Twenty a year are needed of this side wall for a quadcopter's frame, which links the front and rear blocks, carries a battery and stops a swinging camera boom. Measured from the boom's pivot (X forward, Y outward, Z up), the blocks' corners begin at x ±54 and stand from z −31 to −13, with M3 threads at x ±59.5, y 48 on top and y 44.5 below; a 15 mm square spar at y 48 lies between them and carries the frame's bending. A 195 g pack, 124 × 24 × 30 mm, hangs at y 61 on 103 × 14 mm hook-and-loop tape, its top 37.5 mm below the pivot; the 10 mm thick boom must be caught at 30.5° of roll by an 84 × 6 × 2 mm rubber strip 44 mm from the pivot, with up to 277 N, and small leads must pass through the wall.

Because the spar takes the bending, this piece can be a light PA12 printing that does several small jobs.

Forked ends with 3 mm tabs slip over the blocks' corners, and countersunk M3 screws hold them from above and below. The 2.5 mm outer wall has a honeycomb of 6.4 mm cells, which saves about 2.5 g and lets leads through.

The 3 mm floor grows inward into a shelf about 6 mm thick. Its edge is tilted 30.5°, so the boom meets the rubber strip flat along its width. Two fences under the shelf stand 0.25 mm from the pack's inner side and keep it out of the boom's way when it is hung by hand. Outside the wall, a 2 mm lip runs out to y 68, so that the tape is backed over its full 14 mm width.

The part in FreeCAD (millimetres):

```python
"""Side plate."""

import math
import FreeCAD as App
import Part
from FreeCAD import Vector

M3_CLEAR = 3.4
SINK_D = 6.8  # for ISO 10642 M3
SLIP = 0.5  # play of printed fits
BLOCK_IN = 54
BLOCK_TOP = -13
BLOCK_BOTTOM = -34
SIDE_X, SIDE_IN, SIDE_OUT, SIDE_WALL, TAB_T = 59, 39, 60, 2.5, 3
SIDE_TOP, FLOOR_Z = BLOCK_TOP + TAB_T, BLOCK_BOTTOM + TAB_T
TAB_X, TAB_Y = (BLOCK_IN, 65), (SIDE_IN, 53)
TAB_SCREWS = [(59.5, 48, SIDE_TOP, 1), (59.5, 44.5, BLOCK_BOTTOM, -1)]  # x, y, z, way of the head
HEX_AF, HEX_PITCH, HEX_COLUMNS, HEX_Z, HEX_BAND = 6.4, 8.6, 7, -22, 16
HEX_STEP = HEX_PITCH * math.cos(math.radians(30))
PACK_W = 24
PACK_R = 5
PACK_Y = 61
TAPE = (103, PACK_W - 2 * PACK_R, 3.5)
LIP_T = 2
FENCE_X, FENCE_Y, FENCE_Z = (27, 37), PACK_Y - (PACK_W + SLIP) / 2, -46
ROLL_STOP, ROLL_REACH, ROLL_BUFFER = 30.5, 44, (84, 6, 2)  # angle, distance from the pivot, size of the strip
BOOM_T = 10
SIDES = (-1, 1)
X = Vector(1, 0, 0)
Z = Vector(0, 0, 1)


def slab(xs, ys, zs):
    spans = (xs, ys, zs)
    return Part.makeBox(*(abs(b - a) for a, b in spans), Vector(*(min(span) for span in spans)))


def prism(points, xs):
    """A profile of (y, z) points, extruded along X over a span."""
    corners = [Vector(min(xs), y, z) for y, z in points]
    return Part.Face(Part.makePolygon(corners + corners[:1])).extrude(X * abs(xs[1] - xs[0]))


def sunk_hole(at, way, depth):
    """Clearance for a countersunk M3 screw, from the face that takes its head."""
    rod = Part.makeCylinder(M3_CLEAR / 2, depth, at, way)
    cone = Part.makeCone(SINK_D / 2, M3_CLEAR / 2, (SINK_D - M3_CLEAR) / 2, at, way)
    return rod.fuse(cone)


def hexagon(x, z):
    """A hexagonal opening through the wall, with a corner on +X."""
    r = HEX_AF / 2 / math.cos(math.radians(30))
    angles = [math.radians(60 * i) for i in range(6)]
    corners = [Vector(x + r * math.cos(a), inner, z + r * math.sin(a)) for a in angles]
    return Part.Face(Part.makePolygon(corners + corners[:1])).extrude(Vector(0, SIDE_WALL, 0))


def roll_ledge():
    """A shelf whose edge lies parallel to the boom at its stop, and two fences that a pack is laid against"""
    length, w, t = ROLL_BUFFER
    turn = App.Rotation(Z, ROLL_STOP)
    upper, lower = [tuple(turn.multVec(Vector(BOOM_T / 2 + t, s * (w + 1) / 2 - ROLL_REACH, 0)))[:2] for s in (1, -1)]
    reach = length / 2 + 1.5
    ledge = prism([upper, lower, (FENCE_Y, lower[1]), (FENCE_Y + 3, BLOCK_BOTTOM), (FENCE_Y + 3, FLOOR_Z), (upper[0] + 1, FLOOR_Z)], (-reach, reach))
    fence = [(FENCE_Y - 6, lower[1]), (FENCE_Y - 3, FENCE_Z), (FENCE_Y - 1, FENCE_Z), (FENCE_Y, FENCE_Z + 2), (FENCE_Y, lower[1])]
    return ledge.multiFuse([prism(fence, (s * FENCE_X[0], s * FENCE_X[1])) for s in SIDES]).removeSplitter()


inner = SIDE_OUT - SIDE_WALL
cells = [(k * HEX_STEP, HEX_Z + (row + (k + 1) % 2 / 2) * HEX_PITCH) for k in range(-HEX_COLUMNS, HEX_COLUMNS + 1) for row in (-1, 0, 1)]
band = slab((-SIDE_X, SIDE_X), (inner, SIDE_OUT), (HEX_Z - HEX_BAND / 2, HEX_Z + HEX_BAND / 2))
openings = Part.makeCompound([hexagon(x, z) for x, z in cells]).common(band)
plate = slab((-SIDE_X, SIDE_X), (inner, SIDE_OUT), (BLOCK_BOTTOM, SIDE_TOP)).cut(openings)

parts = [
    slab((-BLOCK_IN, BLOCK_IN), (SIDE_IN, inner), (BLOCK_BOTTOM, FLOOR_Z)),
    roll_ledge(),
    # A lip backs the pack's tape over its whole width
    slab((-BLOCK_IN, BLOCK_IN), (SIDE_OUT, PACK_Y + TAPE[1] / 2), (BLOCK_BOTTOM, BLOCK_BOTTOM + LIP_T)),
]
cuts = []
# Forks that take the blocks' corners
for s in SIDES:
    tab_x = (s * TAB_X[0], s * TAB_X[1])
    for x, y, z, way in TAB_SCREWS:
        back = z - way * TAB_T
        parts.append(slab(tab_x, TAB_Y, (back, z)))
        parts.append(slab((s * TAB_X[0], s * SIDE_X), (TAB_Y[1], inner), (back, z)))
        cuts.append(sunk_hole(Vector(s * x, y, z), Z * -way, TAB_T))
        lead_in = slab(tab_x, (TAB_Y[0] - 0.5, TAB_Y[0] + 0.5), (back - 0.5, back + 0.5))
        cuts.append(lead_in.rotated(Vector(0, TAB_Y[0], back), X, 45))

plate = plate.multiFuse(parts).removeSplitter()
for tool in cuts:
    plate = plate.cut(tool)

result = plate.removeSplitter()
Part.show(result)
```
